The forearm of a welding robot turns about its long axis and carries the wrist, sealed to IP65; 500 a year. Behind the wrist centre, two bearings on that axis have outer rings 85 × 10 and 90 × 10 mm with front shoulders at 468 and 528, and take 330 N m of tilting; they sit on a fixed axle, whose 93 mm flange reaches forward to 546, and the arm housing's face stands at 552; a hollow drive tube's 56 mm flange ends at 464, with seven M4 threads and a 3 mm dowel on a 46 mm circle, and must be unscrewable with the wrist in place. The wrist unit, 59 mm wide (30 to the left of the middle, 29 to the right), swings on a cross axis between a reducer on the left (20 mm recess, six M4 on 34) and a 30 mm spigot on the right (four M3 on 39), with a 10 mm stop pin across at 54; two motors, 50 mm square and 68 long, each on an 80 × 56 mm plate with four M4 screws at 68 × 44, lie across at 129 and 234, with 9 mm belts to the cross axis on opposite sides.

Motors, wires and a driver all need the inside, so the forearm is a hollow A356 sand casting with a core and walls of mostly 6 to 7 mm. It parts along its length, with draft to both sides. Under the covers the pattern is flat, at 48 mm from the middle, and leaves 2 to 3 mm to mill. At the full width of the rear, the sides would be cast about 27 mm thick and lose 10 mm, which can open shrinkage pores under the covers' gaskets and threads. They are still 20 mm thick, and 26 mm just behind the covers, so iron chills lie against them in the mould, and the first castings are sawn open there to look for pores.

The 60 mm between the bearings turns 330 N m into about 5.5 kN on each. Their outer rings turn with the aluminium, which grows more than steel when warm, so the bores are 0.04 mm tight.

In front a fork with a 60 mm gap reaches back to 84 mm. Both sides are milled flat at 45 mm from the middle for covers, with trays down to 35 mm for the belts. Each motor goes in through a 56 × 54 mm window; the longer window opposite shows its plugs.

A 55 mm hole behind the fork passes the driver for the drive tube's screws at assembly. With the wrist in place, a small fine-toothed ratchet with a 3 mm hexagon bit, 50 mm long, reaches them through a 40 mm hole on top; on the lowest screws a plain key, with its arm close to the hole's rear edge, would swing only about 14° of the 60° it needs.

The model, in build123d:

```python
"""Forearm. From the wrist centre, x runs to the right as seen from the front, y backward and z up. A4 turns the forearm, A5 swings the wrist and A6 turns the tool."""

import math
from bisect import bisect
from functools import cache
from itertools import accumulate
from types import SimpleNamespace as Sizes
from build123d import *

X, Y, Z, ZERO = Vector(1, 0, 0), Vector(0, 1, 0), Vector(0, 0, 1), Vector(0, 0, 0)
UP = (Align.CENTER, Align.CENTER, Align.MIN)
SHOULDER_Y = -180
SHOULDER_Z = 400
LINK_L = 600
ELBOW_RISE = 120
FOREARM_L = 620
SHOULDER = Vector(0, SHOULDER_Y, SHOULDER_Z)
RANGE = {"A1": (-155, 155), "A2": (-180, 65), "A3": (-15, 158), "A4": (-350, 350), "A5": (-130, 130), "A6": (-350, 350)}
OVERRUN = 1.5  # from a software limit of A2, A3 or A5 to its buffer
ZEROING = {"A2": -140, "A3": 50}  # the axes are zeroed with the forearm upright and the others at 0
PITCH = {3: 0.5, 4: 0.7, 5: 0.8, 6: 1, 8: 1.25, 10: 1.5, 12: 1.75, 16: 2}
CLEAR = {3: 3.4, 4: 4.5, 5: 5.5, 6: 6.6, 8: 9, 10: 11, 12: 13.5, 16: 17.5}
BEARINGS = {"688": (8, 16, 5), "628": (8, 24, 8), "6002": (15, 32, 9), "6805": (25, 37, 7), "6813": (65, 85, 10), "6814": (70, 90, 10)}
FINE = 1  # pitch of plug, gauge and socket threads
HOUSING_GRIP = {"6805": 0.02, "6813": 0.04, "6814": 0.04}  # outer rings that turn in aluminium stay tight when warm (P7); these bearings have C3 clearance
DOWEL_PLAY = 0.1  # in the hole that takes the free end of a clocking dowel
STOCK = 3  # on cast faces that are machined
MARK = Sizes(d=2, depth=1.5)  # zero marks
GAUGE = Sizes(m=8, thread=5, spot=14, lengths={"Zero gauge": 23, "Long zero gauge": 59, "Short zero gauge": 5})  # cartridges for the zeroing probe
NOTCH = Sizes(depth=1, length=6)  # the 90 degree groove that a cartridge's pin finds
CAP_FLANGE = 1.75  # a side, of the rubber caps
ELBOW_REDUCER = Sizes(od=115, flange=20, pcd=104, n=12, m=5, body=92, spigot=18, ring=28, out=80, out_z=34, out_pcd=58, out_n=8, sun=1, sun_l=30)
A4_REDUCER = Sizes(od=95, flange=8, pcd=84, n=12, body=74, depth=25.5, out=62, out_z=19, out_pcd=46, out_n=8, bore=21, shaft=26, end=34, end_z=-31.5, end_pcd=27.5)
A5_REDUCER = Sizes(od=64, length=18, pcd=56, n=6, spigot=46, spigot_l=2, out=44, out_pcd=34, out_m=4, recess=20)
WRIST_DOWEL = Sizes(d=3, sunk=5)
BELT = Sizes(pitch=3, width=9, back=0.8, land=0.38, tooth=1.1)  # HTD 3M
PULLEY = Sizes(teeth=24, length=12.5, middle=6.5, web=8, head=10)
BELT_TEETH = {"A4": 62, "A5": 110, "A6": 180}
DRUM = Sizes(r=143.6, t=1.5, low=14.5, step=192.5, top=231, seam=48, gap=0.3, span=147, band_span=168.2, screw_z=21, front_screws=(-33, 0, 33), side_screws=(60, 92, 123), mark=20, mark_z=226)
A1_STOP = Sizes(half_angle=17, wall_angle=11.5, inner=136, wall=139.6, back=145, corner=6.2, top=231, seat=8, screws=(38, 141.5), gauge_y=144.5, foot=100, play=0.4, slot=18)
COLUMN = Sizes(r=155, under=232, deck=255, top=328, well=112, well_z=260, hub_r=76, seat_x=-51, motor_x=52, lug_x=-77, gauge_x=-54, lug_y=-95, pad_z=243, pad_y=(2, 52))
LINK = Sizes(face=-83, faced=180, skirt=8, hub_r=74.5, web=-110, pocket=110, top_face=-90, top_faced=112, top_r=52, top_web=-109, top_pocket=76, lug_w=30,
             holder_faced=46, holders=[(-173, 175), (-175, 470)])
A2_BUFFER, A3_BUFFER = Sizes(x=-66, r=104, tip=-55.5, lug=(92, 116)), Sizes(x=-62, r=70, tip=-51, lug=(60, 90))
ARM = Sizes(seam=-68, faced=110, rear=66, seat_x=-60, motor_x=22, plate_y=18, deck_z=180, socket_x=-58, socket_y=42, deck_screws=(28, -25, 5),
            lug_x=-73, gauge_x=-49.5, gauge_r=74, nose_y=-77)
FOREARM_END = FOREARM_L + ARM.seam - 0.5
FOREARM_ROWS = [(-36, -55, 55, -36, 36, 4), (80, -55, 55, -39, 39, 4), (150, -55, 55, -42, 42, 4), (290, -55, 55, -45, 45, 4), (420, -54, 54, -49, 49, 3), (555, -52, 52, -52, 52, 2)]
FOREARM_ENDS = dict(start=(36, -22, 22, 4))
FOREARM_ROOM = [(92, -28, 28, -32, 32, 4), (150, -28, 28, -35, 35, 4), (295, -29, 29, -38, 38, 4), (345, -46, 46, -40, 40, 3.6), (420, -48, 48, -43, 43, 3), (452, -47.5, 47.5, -43.5, 43.5, 2.7)]
FORK = Sizes(gap=30, floor=35, wall=16, face=45, crotch=84, corner=8.5, cap=55, cover_end=296, web_y=455, web_back=464, web_d=55, throat=34)
A4_BEARINGS = {"6813": 468, "6814": 528}  # y of the shoulder
A4_AXLE = Sizes(pilot=96, rim=93, flange=14, hub=77, room=68, bore=58, skirt=95)
GAUGE_PAD = Sizes(w=9, l=14, foot=48, top=54, faced=20)  # it lifts the notch of A4 to 1 under its cartridge
ACCESS = Sizes(d=40, at=Vector(0, 418, 44), boss=9)  # a ratchet reaches the drive tube's screws here, so that forearm and wrist come off as one
TRAY = Sizes(r=25, waist=18, bay=29, bay_l=84, corner=5.5, window=54, window_l=56)
COVER = Sizes(rubber=1, gasket=0.8, seat=48.5, recess=51.5, half=16, screws=[(38, 25), (181.5, 28), (286, 22)])
TIE_POST = Sizes(y=289, z=-6, l=60)
MOTOR_PLATE = Sizes(l=80, w=56, screw_y=34, screw_z=22)
SWING = Sizes(r=32, left=-12, right=29, neck=56, end=-62, chamber=28, passage=22, relief=34, bearing_y=-36, gauge_y=32)
A5_STOP = Sizes(pin=10, d=25, length=2 * FORK.gap)  # a polyurethane sleeve on a pin across the fork
TRUNNION = Sizes(flange=48, pcd=39, spigot=30)
FLANGE = Sizes(d=50, pcd=40, bore=25, bore_l=9, pin=6, l=14)  # ISO 9409-1-40-4-M6


def polar(r, angle, z=0):
    return Vector(r * math.cos(math.radians(angle)), r * math.sin(math.radians(angle)), z)


def facing(at, way, across=None):
    """The plane at a point that looks along way."""
    way = Vector(way).normalized()
    across = Vector(across) if across is not None else Y if abs(way.X) > 0.9 else X
    return Plane(Vector(at), x_dir=across - way * across.dot(way), z_dir=way)


def aim(at, way, across=None):
    return Location(facing(at, way, across))


def bolt_circle(at, way, pcd, count, start=None):
    """Points evenly round an axis; half a step off the plane's x unless start says otherwise."""
    start = 180 / count if start is None else start
    return [facing(at, way).from_local_coords(polar(pcd / 2, start + 360 * k / count)) for k in range(count)]


def corners(at, way, half_x, half_y):
    return [facing(at, way).from_local_coords((a * half_x, b * half_y, 0)) for a, b in ((1, 1), (-1, 1), (-1, -1), (1, -1))]


def rod(at, way, d, length, mode=Mode.ADD):
    with Locations(*[aim(p, way) for p in (at if isinstance(at, list) else [at])]):
        Cylinder(d / 2, length, align=UP, mode=mode)


def drill(at, way, d, depth):
    rod(at, way, d, depth, Mode.SUBTRACT)


def tap(at, way, m, depth, pitch=None):
    """A blind thread, with its drilled hole three pitches deeper."""
    pitch = pitch or PITCH[m]
    drill(at, way, m, depth)
    drill(at, way, m - pitch, depth + 3 * pitch)


def turn(profile, at=ZERO, way=Z, mode=Mode.ADD):
    """Revolves a profile of (radius, distance along way)."""
    plane = facing(at, way)
    with BuildSketch(Plane(plane.origin, x_dir=plane.x_dir, z_dir=-plane.y_dir)) as half:
        Polygon(*profile, align=None)
    revolve(half.sketch, Axis(plane.origin, plane.z_dir), mode=mode)


def ridged(body, pull, *ends, draft=1.05):
    """Draft for flat ends that lie along the pull: each, given as a point on the parting and its way out, falls away to both sides."""
    with BuildPart() as drafted:
        add(body)
        for at, way in ends:
            for lean in (pull, -pull):
                split(bisect_by=facing(at, way + lean * math.tan(math.radians(draft))), keep=Keep.BOTTOM)
    return drafted.part


def seat(at, way, d, depth, lead=0.6):
    """A locating bore with its lead-in."""
    turn([(0, 0), (d / 2 + lead, 0), (d / 2, lead), (d / 2, depth), (0, depth)], at, way, Mode.SUBTRACT)


def block(x, y, z, mode=Mode.ADD):
    with Locations((sum(x) / 2, sum(y) / 2, sum(z) / 2)):
        Box(abs(x[1] - x[0]), abs(y[1] - y[0]), abs(z[1] - z[0]), mode=mode)


def pad(plane, w, h, r, length, draft=0, mode=Mode.ADD):
    """A round-cornered pad or pocket, drafted if it is cast."""
    with BuildSketch(plane) as outline:
        RectangleRounded(w, h, r)
    extrude(outline.sketch, amount=length, taper=draft, mode=mode)


def section(x, y0, y1, z0, z1, n, slope):
    """The outline across X at x, widest on the parting z = 0. n: 2 an ellipse, 4 nearly square. Both halves lean in by slope, the draft."""
    y, half, edges = (y0 + y1) / 2, (y1 - y0) / 2, []
    for high in (z1, z0):
        lean = min(slope * abs(high), 0.6 * half)
        turns = [k * math.pi / 200 for k in range(201)]
        rise = [abs(math.sin(t)) ** (2 / n) if 0 < k < 200 else 0 for k, t in enumerate(turns)]
        fine = [(x, y + (half - lean * r) * math.copysign(abs(math.cos(t)) ** (2 / n), math.cos(t)), high * r) for t, r in zip(turns, rise)]
        run = [0, *accumulate(math.dist(a, b) for a, b in zip(fine, fine[1:]))]
        spots = [(bisect(run, s := run[-1] * k / 12) - 1, s) for k in range(1, 12)]
        between = [Vector(fine[i]) + (Vector(fine[i + 1]) - Vector(fine[i])) * ((s - run[i]) / (run[i + 1] - run[i])) for i, s in spots]
        ways = [Vector(0, -lean, way * high).normalized() * (run[-1] / 12) for way in (1, -1)]
        edges.append(Edge.make_spline([Vector(fine[0]), *between, Vector(fine[-1])], ways, parameters=list(range(13)), scale=False))
    return Wire(edges)


def barrel_end(row, way, radius, tip0, tip1, power):
    """Rows that close an end round a joint's axis, while the two sides draw in to tip0 and tip1."""
    x, y0, y1, z0, z1, n = row
    drawn = lambda f: 1 - (1 - math.sqrt(1 - f * f) ** power) ** (1 / power)
    heights = (0.12, 0.2, 0.3, 0.4, 0.5, 0.6, 0.7, 0.8, 0.87, 0.93, 0.97, 0.99, 1)
    return [(x + way * radius * (1 - math.sqrt(1 - f * f)), y0 + (tip0 - y0) * drawn(f) / drawn(heights[0]), y1 + (tip1 - y1) * drawn(f) / drawn(heights[0]), z0 * f, z1 * f, n) for f in heights]


def even(rows, step):
    """Rows at even steps, on curves that pass through the given ones and never overshoot them."""
    steps = [math.hypot(b[0] - a[0], max(abs(v - u) for u, v in zip(a[1:5], b[1:5]))) for a, b in zip(rows, rows[1:])]
    rates = [[(v - u) / h for u, v in zip(a, b)] for a, b, h in zip(rows, rows[1:], steps)]
    slopes = [rates[0], *([2 * p * q / (p + q) if p * q > 0 else 0 for p, q in zip(a, b)] for a, b in zip(rates, rates[1:])), rates[-1]]
    out, count = [], max(round(sum(steps) / step), 12)
    for i in range(count):
        s, k = i * sum(steps) / (count - 1), 0
        while k < len(steps) - 1 and s > steps[k]:
            s, k = s - steps[k], k + 1
        t, h = s / steps[k], steps[k]
        out.append([(1 + 2 * t) * (1 - t) ** 2 * a + t * (1 - t) ** 2 * h * p + t * t * (3 - 2 * t) * b + t * t * (t - 1) * h * q for a, b, p, q in zip(rows[k], rows[k + 1], slopes[k], slopes[k + 1])])
    return out


def sculpt(rows, at, start=None, end=None, step=20, draft=1.5):
    """A smooth solid along the plane's x through rows (x, y0, y1, z0, z1, n); it parts on the plane."""
    if start:
        rows = barrel_end(rows[0], 1, *start) + rows[1:]
    if end:
        rows = rows[:-1] + barrel_end(rows[-1], -1, *end)[::-1]
    return Solid.make_loft([at * section(*row, math.tan(math.radians(draft))) for row in even(rows, step)])


def pitch_radius(teeth):
    return teeth * BELT.pitch / (2 * math.pi)


def belt_centres(belt, first, second):
    """Centre distance of two pulleys, from the teeth of all three."""
    free = BELT.pitch * (belt - (first + second) / 2)
    return (free + math.sqrt(free ** 2 - 8 * (pitch_radius(first) - pitch_radius(second)) ** 2)) / 4


WRIST_DRIVES = {axis: (side, belt_centres(BELT_TEETH[axis], PULLEY.teeth, PULLEY.teeth)) for axis, side in (("A5", -1), ("A6", 1))}  # side of the belt, y of the motor
*WEB_SCREWS, WEB_DOWEL = bolt_circle(Y * FORK.web_back, -Y, A4_REDUCER.out_pcd, A4_REDUCER.out_n)
A5_STOP_Y = (SWING.neck + A5_STOP.d) / 2 / math.sin(math.radians(RANGE["A5"][1] + OVERRUN))  # the swing housing's neck meets the sleeve at both ends of A5
ZERO_MARKS = {"column": [(polar(COLUMN.r, DRUM.mark - 90, 237), polar(1, DRUM.mark - 90)), (SHOULDER + Vector(-46, -81.5, 0), -Y)],
              "link": [(Vector(-88, -LINK.hub_r, 0), -Y), (Vector(-93, LINK.top_r - 0.5, LINK_L), Y)],
              "arm": [(Vector(-55, ELBOW_REDUCER.od / 2, 0), Y), (Vector(-52.5, ARM.seam + 5, ELBOW_RISE), -X)],
              "forearm": [(Vector(-52.5, FOREARM_END - 5, 0), -X), (Vector(FORK.floor, 0, 34.5), Z)],
              "swing": [(Vector(SWING.right - 4, 0, SWING.r), Z)], "flange": [(Vector(FLANGE.d / 2, 0, 2 - FLANGE.l), X)]}


def ray(angle):
    """The way from a level axis, counted from the rear upward."""
    return Vector(0, math.cos(math.radians(angle)), math.sin(math.radians(angle)))


A2_GAUGE_RAY, A3_GAUGE_RAY, LONG_GAUGE = ray(180 + ZEROING["A2"]), ray(-ZEROING["A3"]), GAUGE.lengths["Long zero gauge"]
GAUGES = {"A1": ("column", "Zero gauge", Vector(0, A1_STOP.gauge_y, COLUMN.deck), Z),
          "A2": ("column", "Long zero gauge", SHOULDER + A2_GAUGE_RAY * A2_BUFFER.r + X * (COLUMN.gauge_x + LONG_GAUGE), X),
          "A3": ("arm", "Long zero gauge", A3_GAUGE_RAY * ARM.gauge_r + X * (ARM.gauge_x + LONG_GAUGE), X),
          "A4": ("arm", "Short zero gauge", Vector(0, ARM.nose_y, ARM.deck_z), Z),
          "A5": ("forearm", "Short zero gauge", Vector(FORK.floor, SWING.gauge_y, 0), X)}
NOTCHES = {"A1": (Vector(0, A1_STOP.gauge_y, A1_STOP.top), Z, Y), "A2": (Vector(A2_BUFFER.tip, 0, A2_BUFFER.r), X, Z), "A3": (Vector(A3_BUFFER.tip, 0, LINK_L - ARM.gauge_r), X, Z),
           "A4": (Vector(0, FOREARM_L + ARM.nose_y, GAUGE_PAD.top), Z, Y), "A5": (Vector(SWING.right, SWING.gauge_y, 0), X, Y)}


def cover_screws(x):
    return [Vector(x, y, s * z) for y, z in COVER.screws for s in (1, -1)]


def motor_plate_screws(side, y):
    return corners((side * FORK.floor, y, 0), X, MOTOR_PLATE.screw_y, MOTOR_PLATE.screw_z)


def zero_marks(link):
    for at, way in ZERO_MARKS[link]:
        drill(at + way, -way, MARK.d, MARK.depth + 1)


def gauge_seats(*axes):
    for _, kind, at, way in (GAUGES[axis] for axis in axes):
        drill(at, way, GAUGE.spot, 8)
        drill(at, -way, GAUGE.m, 8)  # fine thread
        drill(at, -way, GAUGE.m - FINE, GAUGE.lengths[kind] + 1)


def notch(axis):
    with BuildSketch(facing(*NOTCHES[axis])) as mouth:
        SlotCenterToCenter(NOTCH.length, 2 * NOTCH.depth)
    extrude(mouth.sketch, amount=-0.95 * NOTCH.depth, taper=45, mode=Mode.SUBTRACT)


FOREARM_PLANE = facing(ZERO, Z, Y)


@cache
def forearm_skin():
    return ridged(sculpt(FOREARM_ROWS, FOREARM_PLANE, step=9, **FOREARM_ENDS), Z, (Y * (FOREARM_END + STOCK), Y))


@cache
def forearm_casting():
    with BuildPart() as casting:
        add(forearm_skin())
        flat, end = FORK.face + STOCK, FORK.cover_end - STOCK
        for x in (flat + 10, -flat - 10):  # both sides are cast flat under the covers, against chills; the cuts widen away from the parting, for draft
            for way in (Z, -Z):
                pad(facing((x, end / 2 - 30, 0), way), 20, end + 60, 5, 50, draft=-1.05, mode=Mode.SUBTRACT)
        pad(facing((0, NOTCHES["A4"][0].Y, GAUGE_PAD.foot), Z), GAUGE_PAD.w, GAUGE_PAD.l, 3, GAUGE_PAD.top + STOCK - GAUGE_PAD.foot, draft=3)
    return casting.part


@cache
def forearm_core():
    throat, web = FORK.throat / 2 - STOCK, FORK.web_back + STOCK
    (front, front_y), (rear, rear_y) = ((BEARINGS[size][1] / 2 - STOCK, y + STOCK) for size, y in A4_BEARINGS.items())
    with BuildPart() as core:
        add(sculpt(FOREARM_ROOM, FOREARM_PLANE))
        turn([(0, 440), (throat, 440), (throat, web), (front - 2, web), (front, front_y), (front, rear_y - 3), (rear, rear_y), (rear, 595), (0, 596)], ZERO, Y)
        rod(Y * 60, Y, FORK.cap - 2 * STOCK, 40)
        turn([(0, -ACCESS.boss), (ACCESS.d / 2 + 4, -ACCESS.boss), (ACCESS.d / 2 + 7, 2), (0, 2)], ACCESS.at, Z, Mode.SUBTRACT)
        for way in (Z, -Z):  # the gap of the fork
            pad(facing(Y * (FORK.crotch - STOCK - 65), way), 2 * (FORK.gap - STOCK), 130, 8, 55, draft=1.5)
    return core.part


def tray(x):
    """The belt's tray in a side of the forearm, with a bay for each motor."""
    with BuildSketch(Plane.YZ.offset(x)) as outline:
        Circle(TRAY.r)
        Rectangle(WRIST_DRIVES["A6"][1], 2 * TRAY.waist, align=(Align.MIN, Align.CENTER))
        with Locations(*[(y, 0) for _, y in WRIST_DRIVES.values()]):
            RectangleRounded(TRAY.bay_l, 2 * TRAY.bay, TRAY.corner)
    return outline.sketch


def motor_windows(side):
    """A motor goes in by its own side; the longer window opposite shows its plugs."""
    with BuildSketch(Plane.YZ.offset(side * FORK.floor)) as windows:
        for own, y in WRIST_DRIVES.values():
            more = 0 if own == side else 12
            with Locations((y + more / 2, 0)):
                RectangleRounded(TRAY.window_l + more, TRAY.window, TRAY.corner)
    return windows.sketch


def fork_gap():
    with BuildSketch(Plane.XY.offset(-45)) as gap:
        with Locations((0, FORK.crotch)):
            RectangleRounded(2 * FORK.gap, 130, FORK.corner, align=(Align.CENTER, Align.MAX))
    return gap.sketch


with BuildPart() as forearm:
    add(forearm_casting())
    add(forearm_core(), mode=Mode.SUBTRACT)
    extrude(fork_gap(), amount=90, mode=Mode.SUBTRACT)
    drill(Y * FORK.crotch, Y, FORK.cap, 30)  # the driver's way to the A4 screws, shut by a cap
    drill(Y * FORK.crotch, -Y, FORK.cap + 2 * CAP_FLANGE + 0.5, FORK.corner)
    drill(ACCESS.at, Z, ACCESS.d + 4 * CAP_FLANGE, 10)
    drill(ACCESS.at - Z * (ACCESS.boss + 1), Z, ACCESS.d, 20)
    # rear end: skirt round the axle's flange, the seats of its two bearings, and the web for the drive tube
    drill(Y * FOREARM_END, Y, 120, 10)
    for (size, y), room in zip(A4_BEARINGS.items(), (BEARINGS["6813"][1] + 2, A4_AXLE.skirt)):
        _, outer, width = BEARINGS[size]
        drill(Y * (y + width + 1), Y, room, FOREARM_END - y)
        seat(Y * (y + width + 1), -Y, outer - HOUSING_GRIP[size], width + 1)
    drill(Y * FORK.web_back, Y, BEARINGS["6813"][1] - 4, 5)
    drill(Y * FORK.web_back, -Y, FORK.throat, 20)
    drill(Y * FORK.web_y, -Y, FORK.web_d, 6)
    drill(WEB_SCREWS, -Y, CLEAR[4], 12)
    drill(WEB_DOWEL, -Y, WRIST_DOWEL.d + DOWEL_PLAY, WRIST_DOWEL.sunk + 1)
    # both sides: face of the cover, tray, windows
    for side, y in WRIST_DRIVES.values():
        block((side * FORK.face, side * 60), (-40, FORK.cover_end), (-50, 50), Mode.SUBTRACT)
        extrude(tray(side * FORK.floor), amount=12, dir=X * side, mode=Mode.SUBTRACT)
        extrude(motor_windows(side), amount=FORK.wall, dir=X * -side, mode=Mode.SUBTRACT)
        tap(cover_screws(side * FORK.face), X * -side, 4, 8)
        drill(motor_plate_screws(side, y), X * -side, 4, 12)  # M4
    drill((FORK.face, TIE_POST.y, TIE_POST.z), -X, 6, 20)
    # left cheek on the A5 reducer, right cheek with the trunnion
    seat(X * -FORK.floor, X, A5_REDUCER.recess, 6)
    drill(bolt_circle(X * -FORK.floor, X, A5_REDUCER.out_pcd, 6, 0), X, CLEAR[4], 6)
    seat(X * FORK.floor, -X, TRUNNION.spigot, 6)
    drill(bolt_circle(X * FORK.floor, X, TRUNNION.pcd, 4, 0), -X, 3, 6)  # M3
    drill((FORK.floor, A5_STOP_Y, 0), -X, A5_STOP.pin, 2 * FORK.floor)
    drill(NOTCHES["A4"][0], Z, GAUGE_PAD.faced, STOCK + 1)
    notch("A4")
    gauge_seats("A5")
    zero_marks("forearm")

result = forearm.part
```
